20,000 nuts a year are needed for the cable gland of a 400 V site plug. Turning the nut closes a collet on the cable. Distances run rearward from the stop on the plug's grip.

- **Thread:** the grip's male thread is 75 × 3 mm and runs from the stop to 21 mm.
- **Collar:** the grip's collar surrounds the last 7 mm before the stop. It is 90.6 mm inside, narrowing to 89.4 mm over the last 1.5 mm.
- **Collet:** 24 heels, each 2 mm wide, stand on a 70 mm circle at 49 mm. The nut's last 8 mm of travel must close them by 11 mm across.
- **Lock:** a bolt on the grip, 11 mm wide and 2.2 mm thick, slides along the axis with its inner face 40 mm from it. It reaches back to 9.3 mm and must hold the nut anywhere in those 8 mm.
- **Cable:** up to 50 mm across, pulled with 200 N.
- **Tightening:** 15 Nm, with the rubbing faces greased.
- **Length:** 94 mm at most with the nut slack.
- **Surroundings:** puddles, and drops on concrete.

Closing the heels by 11 mm in 8 mm of travel sets the cone: 5.5 / 8 is the tangent of about 35°. The cone narrows from 75 to 51 mm, which lets a 50 mm cable through, and its wall is 3.6 mm thick. With the nut slack, 13 mm of thread is engaged, about four turns.

Flame-retardant polycarbonate insulates and is tough; drops are to be tested. The yearly number pays for an injection mould with an unscrewing core for thread and cone.

At 15 Nm the hand applies 15 / 0.045 = 330 N at the rim. Six recesses give the fingers sides to push on, so the grip does not rely on friction alone.

Eighteen pockets in the front face take the lock's bolt. One comes round every 20°, or 0.17 mm of travel. With the nut slack the bolt still enters by 1.3 mm. Between the recesses the wall would be 6.2 to 7.6 mm thick and would sink as it cooled, so the pockets there run 30.5 mm deep.

The front rim steps down to 89 mm to enter the narrow end of the collar. Sixteen fine ticks mark the outside.

CAD program (FreeCAD, mm):

```python
"""Gland nut, drawn slack: z runs forward from its rear end, and the stop on the grip lies at z = 64.5."""

import FreeCAD as App
import Part
from FreeCAD import Vector
from math import hypot, radians, sin, tan

RIB = 2
DRAFT = 0.6
PLAY, EDGE = 0.2, 0.5
RECESSES = 6
GLAND_THREAD_R = 37.5
NUT_R = 45.1
NUT_BACK_R = 42.8
NUT_RIM_R = 44.5
NUT_FRONT, NUT_CROWN, NUT_BACK = 56.5, 54, 7
NUT_RECESS = dict(back=(40.2, NUT_BACK), front=(42.9, 38.5), top=(45.2, 43), apexes=(25.5, 35.5), bevel=1)
TICKS, TICK_W, TICK_DEPTH, TICK_START = 16, 0.8, 0.3, 14
ENTRY_R, CONE_Z, CONE_SLOPE = 25.5, 2, tan(radians(35))  # the cone closes the jaws by 11 across; it is greased like the thread
POCKETS, POCKET_R, POCKET_W = 18, (39.8, 43), 12.4
POCKET_Z, POCKET_LEG_Z, POCKET_DEEP_Z = 40, 32, 26  # floors under a recess, beside it and in a land
NUT_GROOVE_R, NUT_GROOVE_Z = 37.7, 11.5  # it cores out the back, round the cone
NUT_HOLLOW, NUT_HOLLOW_L = (37, 40.3, 18), 8  # radii and angle; depth
CONE_TOP = CONE_Z + (GLAND_THREAD_R - ENTRY_R) / CONE_SLOPE
NUT_TRAVEL = 9.5

ORIGIN, AXIS = Vector(0, 0, 0), Vector(0, 0, 1)


def draft(height):
    return height * tan(radians(DRAFT))


def outline(*points):
    """A face through (x, y, z) points."""
    corners = [Vector(*p) for p in points]
    return Part.Face(Part.makePolygon(corners + corners[:1]))


def band(*corners, start=-90, angle=180):
    """A ring of that (r, z) section; by default the half on the +x side."""
    section = outline(*[(r, 0, z) for r, z in corners])
    return section.rotated(ORIGIN, AXIS, start).revolve(ORIGIN, AXIS, angle)


def polar(shape, count, start=0):
    return [shape.rotated(ORIGIN, AXIS, start + 360 / count * k) for k in range(count)]


def sector(inner, outer, angle, z, height):
    """A piece of a ring that narrows upwards by the draft on all its sides."""
    inset = draft(height)
    half = 2 * outer * tan(radians(angle / 2))
    wedge = outline((0, 0, z), (2 * outer, -half, z), (2 * outer, half, z))
    # leaning outwards, the wedge brings both its sides in by the inset
    wedge = wedge.extrude(Vector(inset / sin(radians(angle / 2)), 0, height))
    return wedge.common(band((inner, z), (outer, z), (outer - inset, z + height), (inner + inset, z + height)))


def recess(back, front, top, apexes, bevel):
    """A finger recess: its floor runs through the points (r, z), between the sides of a leaning 90 degree wedge."""
    reach, z = 30, back[1] - EDGE
    slant = Vector(apexes[1] - apexes[0], 0, top[1] - z)
    wedge = outline((apexes[0], 0, z), (apexes[0] + reach, -reach, z), (apexes[0] + reach, reach, z))
    wedge = wedge.extrude(slant * (1 + 1 / slant.Length))
    cutter = wedge.common(band((back[0] - bevel, z), (top[0], z), top, front, (back[0], z + 2)))
    sides = [e for e in cutter.Edges if e.Length > reach / 2 and abs(e.CenterOfMass.y) > 1
             and hypot(e.CenterOfMass.x, e.CenterOfMass.y) < front[0]]
    return cutter.makeFillet(1, sides)


def lock_pockets():
    """They take the slide's bolt, and run on to core out the nut's wall between the recesses."""
    (inner, outer), bolt, slope = POCKET_R, NUT_FRONT - NUT_TRAVEL - 1, draft(NUT_FRONT - POCKET_DEEP_Z)
    half, pockets = POCKET_W / 2 - slope, []
    stepped = [(-half, POCKET_Z), (half - 2 * RIB, POCKET_Z), (half - RIB, POCKET_LEG_Z), (half, POCKET_LEG_Z)]
    ring = band((inner, NUT_FRONT), (outer, NUT_FRONT), (outer - PLAY, bolt), (inner + RIB, POCKET_Z),
                (inner + RIB - PLAY, POCKET_DEEP_Z), (inner + slope, POCKET_DEEP_Z))
    for k, floor in enumerate((stepped, [(-half, POCKET_DEEP_Z), (half, POCKET_DEEP_Z)], [(-y, z) for y, z in reversed(stepped)])):
        corners = [(-POCKET_W / 2, NUT_FRONT), *floor, (POCKET_W / 2, NUT_FRONT)]
        pocket = outline(*[(0, y, z) for y, z in corners]).extrude(Vector(NUT_R, 0, 0)).common(ring)
        pockets += polar(pocket, RECESSES, 360 / POCKETS * (k + 0.5))
    return pockets


end_r = ENTRY_R + 3
tick = outline(*[(r, -TICK_W / 2, z) for r, z in (
    (NUT_R - TICK_DEPTH - draft(12), NUT_CROWN - 12), (NUT_R + 1, NUT_CROWN - 12), (NUT_R + 1, NUT_FRONT), (NUT_RIM_R - TICK_DEPTH, NUT_FRONT),
    (NUT_RIM_R - TICK_DEPTH, NUT_CROWN + EDGE), (NUT_R - TICK_DEPTH, NUT_CROWN))]).extrude(Vector(0, TICK_W, 0))

# the seams of the turned faces lie where ticks, recesses and hollows cut them away
nut = band(
    (ENTRY_R + 1, 0), (NUT_BACK_R - 2, 0), (NUT_BACK_R - 2, NUT_BACK), (NUT_BACK_R, NUT_BACK + 1.8), (NUT_R, NUT_CROWN),
    (NUT_RIM_R, NUT_CROWN + EDGE), (NUT_RIM_R, NUT_FRONT), (GLAND_THREAD_R, NUT_FRONT), (GLAND_THREAD_R, CONE_TOP), (ENTRY_R, CONE_Z),
    start=TICK_START, angle=360)
groove = band(
    (end_r - CONE_SLOPE, -1), (end_r + CONE_SLOPE * NUT_GROOVE_Z, NUT_GROOVE_Z), (NUT_GROOVE_R, NUT_GROOVE_Z),
    (NUT_GROOVE_R + 0.1, NUT_BACK), (NUT_R, NUT_BACK), (NUT_R, -1),
    start=180 / RECESSES, angle=360)
nut = nut.cut(groove)
nut = nut.cut(polar(tick, TICKS, TICK_START))
nut = nut.cut(lock_pockets())
nut = nut.cut(polar(sector(*NUT_HOLLOW, NUT_BACK, NUT_HOLLOW_L), RECESSES, 180 / RECESSES))  # the lands' ends are hollow
nut = nut.cut(polar(recess(**NUT_RECESS), RECESSES))

result = nut
Part.show(result)
```
